- One piece for two places on a robot car: it carries an end of the rear axle, or holds the outer side of a front gear motor. Four a car, 24,000 a year.
- Datum: axle height, midway along the piece's slot, on the face towards the car's middle; z up.
- Deck: 1.6 mm thick, top at z 12.85 mm. Slots 11.4 mm long; the rear ones are 2.1 mm wide. The piece enters from above.
- Rear: a 2.5 mm steel rod through the datum. Deck holes for M3 lie 4.4 mm inboard, 7.6 mm apart.
- Front: the gearbox lies against the inboard face, its top touching the deck's underside. Two M3 bolts pass at z ±8.75 mm.
- Nothing may hang below z −14 mm.
- Load: at the rear, 18 N upward from the rod; in front, a tilting moment of 570 N mm from the wheel, shared with a second piece on the gearbox's inner side. Dry indoor air.

Both places need a flat leg through the deck and a foot on top, so one L-shaped stamping does both. At 24,000 a year a die pays, and 1 mm DC01, zinc plated, is stiff enough.

The leg is 11 mm wide for the slot and ends at z −12.7 mm, leaving 2.2 mm of metal below the lower bolt hole. The rod's hole is 2.7 mm. The rod presses on it with 18 N ÷ (2.5 × 1 mm) = 7 MPa.

The foot rests on the deck inboard of the slot. It has two 3.2 mm screw holes, and widens to 14 mm beyond the bend to leave 1.6 mm of metal beside each; at the leg's 11 mm only 0.1 mm would be left.

The motor holes are 3.5 mm, not a close fit on M3. That lets the foot be pressed down on the deck before the bolts are tightened. How it bears the front wheel's tilting moment is to be tested.

The part in build123d (millimetres):

```python
"""Bracket."""

from build123d import *

LEFT, RIGHT = -1, 1
SIDES = (LEFT, RIGHT)
BOARD = 1.6
M3_HOLE = 3.2
WHEEL_R = 21
AXLE_Z = WHEEL_R
ROD_D = 2.5
BOX_HIGH = 22.5
BOLT_X = -21.5
BOLT_PITCH = 17.5
BOLTS = [(BOLT_X, s * BOLT_PITCH / 2) for s in SIDES]
DECK_Z = AXLE_Z + BOX_HIGH / 2
DECK_TOP = DECK_Z + BOARD
SHEET, BEND_R, LEG_WIDE, LEG_BELOW = 1, 0.5, 11, 12.7
FLANGE_Z, FLANGE_WIDE, EAR_FROM, FLANGE_END = DECK_TOP - AXLE_Z, 14, 1.3, 7.5
FLANGE_HOLES = [(s * 3.8, 4.4) for s in SIDES]
SETTING_HOLE = 3.5  # the flange is pressed down on the deck before the motor bolts are drawn tight
LEG_R, FLANGE_RADII = 0.8, (0.5, 0.9, 1.4)
ROD_HOLE = ROD_D + 0.2


def bracket_body():
    """Leg and flange, with the flange's screw holes and the rod's hole."""
    with BuildPart() as bracket:
        with BuildSketch(Plane.YZ) as side:
            Polygon((-SHEET, -LEG_BELOW), (0, -LEG_BELOW), (0, FLANGE_Z), (EAR_FROM + 1, FLANGE_Z),
                    (EAR_FROM + 1, FLANGE_Z + SHEET), (-SHEET, FLANGE_Z + SHEET), align=None)
            fillet(side.vertices().sort_by_distance((0, FLANGE_Z, 0))[0], BEND_R)
            fillet(side.vertices().sort_by_distance((-SHEET, FLANGE_Z + SHEET, 0))[0], BEND_R + SHEET)
        extrude(amount=LEG_WIDE / 2, both=True)
        fillet(bracket.edges().filter_by(Axis.Y).group_by(Axis.Z)[0], LEG_R)
        with BuildSketch(Plane.XY.offset(FLANGE_Z)) as flange:
            half = [(LEG_WIDE / 2, BEND_R), (LEG_WIDE / 2, EAR_FROM), (FLANGE_WIDE / 2, EAR_FROM), (FLANGE_WIDE / 2, FLANGE_END)]
            Polygon(*half, *[(-x, y) for x, y in reversed(half)], align=None)
            for corner, radius in zip(half[1:], FLANGE_RADII):
                fillet([flange.vertices().sort_by_distance((s * corner[0], corner[1], 0))[0] for s in SIDES], radius)
        extrude(amount=SHEET)
        with Locations(*[(x, y, FLANGE_Z) for x, y in FLANGE_HOLES]):
            Hole(M3_HOLE / 2, depth=2 * SHEET)
        with BuildSketch(Plane.XZ):
            Circle(ROD_HOLE / 2)
        extrude(amount=SHEET, mode=Mode.SUBTRACT)
    return bracket.part


with BuildPart() as bracket:
    add(bracket_body())
    with BuildSketch(Plane.XZ):
        with Locations(*[(0, y) for _, y in BOLTS]):
            Circle(SETTING_HOLE / 2)
    extrude(amount=SHEET, mode=Mode.SUBTRACT)

result = bracket.part
```
